- Closes the top of an antenna cover on a racing quadcopter and takes the first knock when the craft rolls over.
- Datum: the seam with the lower half, 97.5 mm above the ground.
- The lower half is 36 mm across there. Its lip rises 1.5 mm and tapers from 33.4 to 33.0 mm across.
- Inside are copper loops for 5.8 GHz. They reach 13.4 mm from the axis near the seam and rise to 10.3 mm above it, and they must not be touched.
- The craft goes into a case with 125 mm of height.
- Exposed to sun and rain, 0 to 40 °C; glued once and never opened.
- 3,000 a year.

The cap only has to keep weather and knocks off the loops without blocking their signal. White ASA does that and stands sunlight. At this volume a simple mould pays, so every wall leans in from the open seam and the part draws straight off its core.

It is 14 mm high with a 1.2 mm wall, which leaves 2.5 mm over the loops. The top comes to 111.5 mm above the ground, well inside the case.

At the seam the inside is 33.6 mm across and slips over the lip with 0.1 mm to spare all round. Higher up the loops lean inward, so the cap narrows to about 24 mm at the top. Its corners are rounded, and the hollow one in the flank has a 12 mm radius, so a knock meets no sharp step. The flat top has a shallow dimple, 16 mm across and 0.3 mm deep, which thins the wall there to 0.9 mm.

The part in build123d (millimetres):

```python
"""Antenna dome cap."""

import math
from build123d import *

SEAM_Z = 97.5
DOME_TOP = 111.5
DOME_D = 36
DOME_WALL = 1.2
DIMPLE_D, DIMPLE_DEPTH = 16, 0.3  # in the top of the dome
CAP_ROWS = ((17.9, 2.2, 3, 1, 0.3), (14.4, 8, -12, 1, 0.4), (12.2, DOME_TOP - SEAM_Z, 3, 0.7, 1))
DOWN = (Align.CENTER, Align.CENTER, Align.MAX)


def dome_body(rows, wall):
    """Half of the dome from its seam to its flat end, or the room inside it."""
    way = math.copysign(1, rows[-1][1])
    corners = [(r - wall * out, z - way * wall * along) for r, z, _, out, along in rows]
    with BuildPart(mode=Mode.PRIVATE) as body:
        with BuildSketch(Plane.XZ) as profile:
            Polygon((0, 0), (DOME_D / 2 - wall, 0), *corners, (0, corners[-1][1]), align=None)
            for corner, (_, _, blend, _, _) in zip(corners, rows):
                fillet(profile.vertices().sort_by_distance(corner)[0], abs(blend - wall))
        revolve(axis=Axis.Z)
    return body.part


with BuildPart() as cap:
    add(dome_body(CAP_ROWS, 0))
    add(dome_body(CAP_ROWS, DOME_WALL), mode=Mode.SUBTRACT)
    with Locations((0, 0, DOME_TOP - SEAM_Z)):
        Cone(DIMPLE_D / 2 - 3 * DIMPLE_DEPTH, DIMPLE_D / 2, DIMPLE_DEPTH, align=DOWN, mode=Mode.SUBTRACT)

result = cap.part
```
